At a robot arm's elbow a small pulley stands still while the outer link swings round it. Its belt thereby turns the wrist, at half the link's relative angle. The wrist's hub has 48 teeth of 3GT profile.

Measure from the step on the elbow post, where the pulley rests. Above the step the post is Ø10.5 for 6.5 mm, with a Ø7.6 bore and a flat 0.4 mm deep at 0°. The belt is 6 mm wide and runs from 1.5 to 7.5 mm. A cable tray's underside is at 8.2 mm.

The outer link is lowered over the pulley after it is fixed, through a Ø25.04 hole, and the belt is laid on from above after that. The belt loads the pulley with up to 0.7 N·m, both ways. Play here shows directly as blade error. Quantity 400 a year; dust from wear is not acceptable.

Half the angle means half of 48, so 24 teeth: Ø22.2 over the tips. The link's hole then limits the flange. I give it Ø24.6, which passes the Ø25.04 hole with 0.2 mm all round. It is 1 mm thick and sits at the bottom only, so the belt can be laid on from above.

The pulley is 7.7 mm high. Its teeth run from 1 to 7.7 mm, past both edges of the belt, and 0.5 mm remains under the tray.

The 10.52 mm bore fits closely on the post. There is no height for a hub, so two M3 set screws go in through the toothed rim at 4 mm, 90° apart, one onto the flat. Screws 4 mm long end below the tooth grooves and don't touch the belt. Along a flat only friction holds, so the screws must be tight; the flat is the safeguard if they slip. Their two tips hold at 4.85 and 5.25 mm from the axis. Together they also push the post against the far side of the bore, with 1.41 times the force of one, and that holds at 5.25 mm: 4.85 + 5.25 + 1.41 × 5.25 = 17.5 mm in all. At a friction of 0.15 each screw must press with 0.7 / (0.15 × 0.0175) = 267 N, which takes about 0.2 × 0.003 × 267 = 0.16 N·m on the key. Friction and tightening scatter, so I ask for nearly twice that, 0.3 N·m, with threadlocker. Much more could dent the post, whose wall behind the flat is only 1.05 mm thick.

It is turned from 6061 and the teeth are milled. Wear of the bare aluminium against the belt is to be tested.

The part in CadQuery (millimetres):

```python
"""Elbow pulley."""

import math
import cadquery as cq

LEAD_IN = 0.3
GT3 = (3, 0.38, 1.72, 0.3, 1.26)
GROOVE_FLARE = 14
OUTER_TEETH = (24, 48)
SET_ANGLES = (0, 90)
SPINDLE_D = 10.5
SMALL_PULLEY_H, SMALL_PULLEY_RIM, SMALL_SET_Z = 7.7, 24.6, 4


def polar(r, angle, about=(0, 0)):
    return about[0] + r * math.cos(math.radians(angle)), about[1] + r * math.sin(math.radians(angle))


def tip_d(teeth, profile=GT3):
    return round(teeth * profile[0] / math.pi - 2 * profile[1], 2)


def groove_r(teeth, profile=GT3):
    """The radius on which the round bottoms of a pulley's grooves have their centres."""
    return tip_d(teeth, profile) / 2 - profile[3]


def cut_teeth(body, teeth, low, high, profile=GT3):
    """Round-bottomed grooves with flared flanks."""
    flank = polar(profile[2] / 2, 90 + GROOVE_FLARE)
    mouth = polar(1.2, GROOVE_FLARE, flank)
    groove = (
        cq.Workplane("XY", origin=(0, 0, low))
        .moveTo(mouth[0], -mouth[1])
        .lineTo(flank[0], -flank[1])
        .threePointArc((-profile[2] / 2, 0), flank)
        .lineTo(*mouth)
        .close()
        .extrude(high - low)
        .val()
    )
    grooves = (
        cq.Workplane("XY")
        .polarArray(groove_r(teeth, profile), 180 / teeth, 360, teeth)
        .eachpoint(lambda loc: groove.moved(loc))
    )
    return body.cut(grooves)


rim_r = SMALL_PULLEY_RIM / 2
tip_r = tip_d(OUTER_TEETH[0]) / 2
bore_r = (SPINDLE_D + 0.02) / 2

pulley = (
    cq.Workplane("XZ")
    .polyline([
        (rim_r - LEAD_IN, 0),
        (rim_r, LEAD_IN),
        (rim_r, 1 - LEAD_IN),
        (rim_r - LEAD_IN, 1),
        (tip_r, 1),
        (tip_r, SMALL_PULLEY_H - LEAD_IN),
        (tip_r - LEAD_IN, SMALL_PULLEY_H),
        (bore_r + LEAD_IN, SMALL_PULLEY_H),
        (bore_r, SMALL_PULLEY_H - LEAD_IN),
        (bore_r, LEAD_IN),
        (bore_r + LEAD_IN, 0),
    ])
    .close()
    .revolve(360, (0, 0), (0, 1))
)
pulley = cut_teeth(pulley, OUTER_TEETH[0], 1, SMALL_PULLEY_H)

set_screw = cq.Workplane("YZ", origin=(tip_r, 0, SMALL_SET_Z)).circle(3 / 2).extrude(-6.5)
for angle in SET_ANGLES:
    pulley = pulley.cut(set_screw.rotate((0, 0, 0), (0, 0, 1), angle))

result = pulley
```
